Between the arms of a yoke, whose inner faces are 33.2 mm apart, this part carries a camera box and tilts with it from 30 degrees down to 38 up. It must clear a crossbar between the arms, 8.5 × 5.5 mm in section, its long side sloping 50 degrees down to the rear and its middle 16.2 mm behind the tilt axis and 5.3 mm below it. From the middle of the tilt axis: the box's floor, 40 × 110 mm, rests 25 mm up on three 2.2 mm tapping screws; a flanged bearing 4 × 7 × 2.5 mm (flange 8.2 × 0.6) runs on a pin from the right arm; and the tilt servo, 22.8 × 12.2 mm with lug screws 28 mm apart, travels with the camera, its 4.8 mm spline passing to a horn fixed in the left arm, whose 7 mm hub stands 3.4 mm in from that arm's inner face, and its body put in from behind. Bumps and wind bring 5.5 N down, 8.5 N sideways and 0.23 N m, outdoors in spray, and 2 are made a year.

Side thrust must not push the servo's shaft along its axis, so the part locates itself between the arms. It is 32.6 mm wide, 0.3 mm clear a side. The left ear has a face raised by 0.2 mm that runs on the arm with 0.1 mm of float. That ear is forked, with a 5.4 mm slot open to the rear, so the spline slides in with the servo. Its 7.6 mm bore then takes the horn's hub, with 0.3 mm clear all round.

The right ear holds the bearing in a reamed 6.97 mm seat, 0.03 mm tight, with a recess for its flange.

A 3 mm deck carries the box. Its screw pilots are blind, and the rear one has a boss below for depth. A 4.2 mm cross wall joins the deck to two 2.7 mm cheeks and stiffens them. The servo sits behind that wall against bosses 9 mm long, which give its lug screws thread.

PETG is printed solid with the deck on the bed, so the cheeks and walls grow upward from it.

The model, in CadQuery:

```python
"""Cradle."""

import cadquery as cq

SLIP = 0.2  # a side, round anything that drops into a printed pocket
LEAD_IN = 0.4
PILOT = 1.9
SERVO_L, SERVO_W, SERVO_NOSE = 22.8, 12.2, 5.9
SERVO_MID = SERVO_L / 2 - SERVO_NOSE
LUG_Z = 19
LUG_PITCH = 28
YOKE_W = 39
ARM_T = 2.9
NOSE_R = 5.5
HUB_HOLE = 7.2
BEARING_D = 7
BEARING_FLANGE = (8.2, 0.6)
BEARING_SEAT = BEARING_D - 0.03  # reamed, for a press fit
SIDE_PLAY = 0.3
END_FLOAT, EAR_SLOT, EAR_TIP = 0.1, 5.4, 4.5  # the pivot pin is pressed in until that float is left at the left ear, whose slot passes the servo's spline
CRADLE_W = YOKE_W - 2 * ARM_T - 2 * SIDE_PLAY
CHEEK_T, CHEEK_FRONT, CHEEK_R, CHEEK_RIM, EAR_R = 2.7, -23.5, 15, 3, 6
CRADLE_BOTTOM, DECK_Z, DECK_T, DECK_BACK, DECK_R = -12, 25, 3, 22, 5
WALL_FRONT, WALL_BACK = -10.5, -SERVO_W / 2 - SLIP
CHEEK_EDGE, BAY_R = 0.5, 1.5
CHEEK_WINDOWS = [(-7.5, 4), (9, 19)]
TIE_SLOT = (11.5, -17, 1.8, 5)
TILT_SERVO_X = CRADLE_W / 2 - CHEEK_T - SIDE_PLAY
LUG_BOSS_L = 9
DECK_SCREWS = [(-6.5, (WALL_FRONT + WALL_BACK) / 2), (6.5, (WALL_FRONT + WALL_BACK) / 2), (0, 18.6)]
DECK_BOSS, DECK_PILOT_L = (5.6, 4.5), 6.2  # the pilots are blind


def cheek_outline(inset=0):
    front, bottom, radius = CHEEK_FRONT + inset, CRADLE_BOTTOM + inset, CHEEK_R - inset
    return (
        cq.Workplane("YZ")
        .moveTo(front, DECK_Z)
        .lineTo(WALL_BACK, DECK_Z)
        .lineTo(WALL_BACK, bottom)
        .lineTo(front + radius, bottom)
        .tangentArcPoint((front, bottom + radius), relative=False)
        .close()
    )


side, ceiling = CRADLE_W / 2, DECK_Z - DECK_T
lug_face = TILT_SERVO_X - LUG_Z

cradle = (
    cheek_outline()
    .extrude(side, both=True)
    .faces("<X or >X")
    .edges()
    .filter(lambda edge: edge.Center().y < WALL_FRONT and edge.Center().z < ceiling)
    .chamfer(CHEEK_EDGE)
)

bay = (  # blended into cheeks, wall and deck
    cq.Workplane("XY", origin=(0, WALL_FRONT - DECK_Z, ceiling - 2 * DECK_Z))
    .box(CRADLE_W - 2 * CHEEK_T, DECK_Z, 2 * DECK_Z, centered=(True, False, False))
    .faces(">Y or >Z")
    .edges("not (<Z or <Y)")
    .fillet(BAY_R)
)
cradle = cradle.cut(bay)

for low, high in CHEEK_WINDOWS:
    window = (
        cq.Workplane("XY", origin=(0, CHEEK_FRONT + CHEEK_RIM, low))
        .box(CRADLE_W, WALL_FRONT - 0.5 - CHEEK_FRONT - CHEEK_RIM, high - low, centered=(True, False, False))
        .edges("|X")
        .fillet(1.5)
    )
    cradle = cradle.cut(window.intersect(cheek_outline(CHEEK_RIM - 0.1).extrude(side, both=True)))

deck = (
    cq.Workplane("XY", origin=(0, WALL_BACK, ceiling))
    .box(CRADLE_W, DECK_BACK - WALL_BACK, DECK_T, centered=(True, False, False))
    .edges("|Z and >Y")
    .fillet(DECK_R)
)
cradle = cradle.union(deck)

for face in (side, CHEEK_T - side):  # the right ear carries the idle bearing, and the left one bears on the yoke's arm
    web = (
        cq.Workplane("YZ", origin=(face, 0, 0))
        .polyline([(WALL_BACK, CRADLE_BOTTOM), (0, -EAR_R / 2), (0, EAR_R / 2), (-EAR_R / 2, EAR_R), (-EAR_R / 2, ceiling), (WALL_BACK, ceiling)])
        .close()
        .extrude(-CHEEK_T)
    )
    ear = cq.Workplane("YZ", origin=(face, 0, 0)).circle(EAR_R).extrude(-CHEEK_T)
    cradle = cradle.union(web.union(ear))

# the thrust face
cradle = cradle.union(
    cq.Workplane(obj=cq.Solid.makeCone(EAR_R, NOSE_R, SIDE_PLAY - END_FLOAT, cq.Vector(-side, 0, 0), cq.Vector(-1, 0, 0)))
)

half = [(0, EAR_SLOT / 2), (EAR_TIP - LEAD_IN, EAR_SLOT / 2), (EAR_TIP, EAR_SLOT / 2 + LEAD_IN), (EAR_TIP, EAR_R), (2 * EAR_R, EAR_R)]
hub_hole = cq.Workplane("YZ", origin=(CHEEK_T - side, 0, 0)).circle(HUB_HOLE / 2 + SLIP).extrude(-CHEEK_T - SIDE_PLAY)
ear_slot = (
    cq.Workplane("YZ", origin=(CHEEK_T - side, 0, 0))
    .polyline([(y, -z) for y, z in half] + half[::-1])
    .close()
    .extrude(-CHEEK_T - SIDE_PLAY)
)
cradle = cradle.cut(hub_hole.union(ear_slot))

servo = cq.Workplane("YZ", origin=(lug_face, 0, SERVO_MID)).rect(2 * SERVO_W, SERVO_L + 2 * SLIP).extrude(LUG_BOSS_L)
bosses = (  # bosses for the servo's lugs
    cq.Workplane("YZ", origin=(lug_face, WALL_BACK, CRADLE_BOTTOM))
    .rect(SERVO_W / 2 - WALL_BACK, ceiling - CRADLE_BOTTOM, centered=False)
    .extrude(LUG_BOSS_L)
    .cut(servo)
    .edges("|X and >Y")
    .edges("not (<Z or >Z)")
    .chamfer(LEAD_IN)
)
lug_pilots = (
    cq.Workplane("YZ", origin=(lug_face, 0, SERVO_MID))
    .pushPoints([(0, -LUG_PITCH / 2), (0, LUG_PITCH / 2)])
    .circle(PILOT / 2)
    .extrude(LUG_BOSS_L)
)
cradle = cradle.union(bosses).cut(lug_pilots)

cradle = (
    cradle.copyWorkplane(cq.Workplane("YZ", origin=(side, 0, 0)))
    .cboreHole(BEARING_SEAT, BEARING_FLANGE[0] + 2 * SLIP, BEARING_FLANGE[1], CHEEK_T)
    .copyWorkplane(cq.Workplane("YZ", origin=(side - BEARING_FLANGE[1], 0, 0)))
    .cskHole(BEARING_SEAT, BEARING_SEAT + 2 * 0.2, 90, LEAD_IN)
)

deck_bosses = (
    cq.Workplane("XY", origin=(0, 0, ceiling))
    .pushPoints([(x, y) for x, y in DECK_SCREWS if y > 0])
    .circle(DECK_BOSS[0] / 2)
    .extrude(-DECK_BOSS[1])
)
cradle = (
    cradle.union(deck_bosses)
    .copyWorkplane(cq.Workplane("XY", origin=(0, 0, DECK_Z)))
    .pushPoints(DECK_SCREWS)
    .hole(PILOT, DECK_PILOT_L)
)

tie_slots = (
    cq.Workplane("XY", origin=(0, 0, ceiling))
    .pushPoints([(-TIE_SLOT[0], TIE_SLOT[1]), (TIE_SLOT[0], TIE_SLOT[1])])
    .rect(*TIE_SLOT[2:])
    .extrude(DECK_T)
)
cradle = cradle.cut(tie_slots)

result = cradle
```
